Everything that pans in a 1.5 kg camera head stands on this plate. The datum is the pan axis, y to the rear.

From below comes the pan hub: a spigot 37.96 mm across and 6 mm high on a 56 mm flange, with three M3 screws on a 23.5 mm radius, the first on +x.

These stand on top, each with M3 threads in its foot:
- two cheeks, 8 × 32 mm, at (±48, 1) and (±48, 23);
- the pan motor's plate at (15.5, 22.5) and (30.5, 22.5), and its worm's support at (18, −17) and (28, −17);
- the tilt motor's plate at (−40.5, 34.5) and (−25.5, 34.5), and its support at (−38, −5) and (−28, −5).

Worm forces reach 86 N, and the worms must stay in mesh. The housing is 116 mm wide inside, its lower edges are rounded to 11 mm there, and its skin lies 2 mm below the hub flange's upper face. One per head, 60 a year.

The pan worm lies beside its wheel, so its meshing depends on how far its plate and support stand from the pan axis: the 38 mm hole and the countersunk holes that place them should be made in one clamping. The tilt worm lies under its wheel, so its meshing depends on heights above the plate's upper face, which must be flat. I mill the plate from 6061 and leave it bare, since it is closed in.

It is 6 mm thick, equal to the hub's spigot, which ends flush in a 38 mm hole and centres the plate. That also leaves room for the 4 mm of thread that the hub's three M3 screws use, tapped straight into the plate.

The other twelve screws come from below and are countersunk. There are only 2 mm under the plate, and the hub's flange covers some of the heads, so none may stand out. The hub is therefore fitted after the screws that it covers.

The outline is 104 mm wide, flush with the cheeks' outer faces and 6 mm clear of the housing's side walls. The plate's lower edges come within 0.7 mm of the housing's rounded ones, which will do, as both turn together. It runs from 30 mm in front of the axis to 42 mm behind it. The front corners are cut off at a slant, where nothing stands.

CAD program (CadQuery, mm):

```python
"""Yoke floor."""

import cadquery as cq

CLEAR = {2.5: 2.9, 3: 3.4, 4: 4.5, 5: 5.5, 6: 6.6}  # ISO 273
SINK = 2.24  # head of an ISO 10642 screw, in diameters
TILT_Y = 12
PAN_BEARING = (20, 32, 7)
FLOOR_Z = (868, 874)
CHEEK_AT = (44, 52)
CHEEK_W = 32
HUB_BOLT_R = 23.5
WORM_CENTRES = 23
WORM_REACH = 26
TILT_WORM_X = -33
MOTOR_PLATE_T = 7
WORM_BEARING_Z = (4, 40)
SUPPORT = (17, 6)
SIDES = (1, -1)


def corners(x, y):
    return [(a * x, b * y) for a in SIDES for b in SIDES]


def both(half):
    """An outline from its half on +x."""
    return [*half, *[(-x, y) for x, y in reversed(half)]]


CHEEK_SCREWS = [(x, TILT_Y + y) for x, y in corners(sum(CHEEK_AT) / 2, 11)]
WORMS = [(WORM_CENTRES, WORM_REACH), (TILT_WORM_X, TILT_Y + WORM_REACH)]  # the faces of the pan and tilt motors
PLATE_SCREWS = [(s * 7.5, -MOTOR_PLATE_T / 2) for s in SIDES]
SUPPORT_SCREWS = [(s * 5, -WORM_BEARING_Z[1] - SUPPORT[1] / 2) for s in SIDES]


def make_yoke_floor():
    t = FLOOR_Z[1] - FLOOR_Z[0]
    outline = both([
        (22, -30),
        (CHEEK_AT[1], TILT_Y - CHEEK_W / 2 - 2),
        (CHEEK_AT[1], TILT_Y + WORM_REACH + 4),
    ])
    screws = CHEEK_SCREWS + [
        (wx + x, wy + y) for wx, wy in WORMS for x, y in PLATE_SCREWS + SUPPORT_SCREWS
    ]
    underside = cq.Plane(origin=(0, 0, FLOOR_Z[0]), xDir=(1, 0, 0), normal=(0, 0, -1))
    return (
        cq.Workplane("XY", origin=(0, 0, FLOOR_Z[0]))
        .polyline(outline)
        .close()
        .extrude(t)
        .edges("|Z")
        .fillet(3)
        .faces(">Z")
        .workplane(origin=(0, 0, FLOOR_Z[1]))
        .hole(PAN_BEARING[1] + 6)
        .polarArray(HUB_BOLT_R, 0, 360, 3)
        .hole(3)
        .copyWorkplane(cq.Workplane(underside))
        .pushPoints([(x, -y) for x, y in screws])  # y runs backwards seen from below
        .cskHole(CLEAR[3], SINK * 3, 90)
    )


result = make_yoke_floor()
```
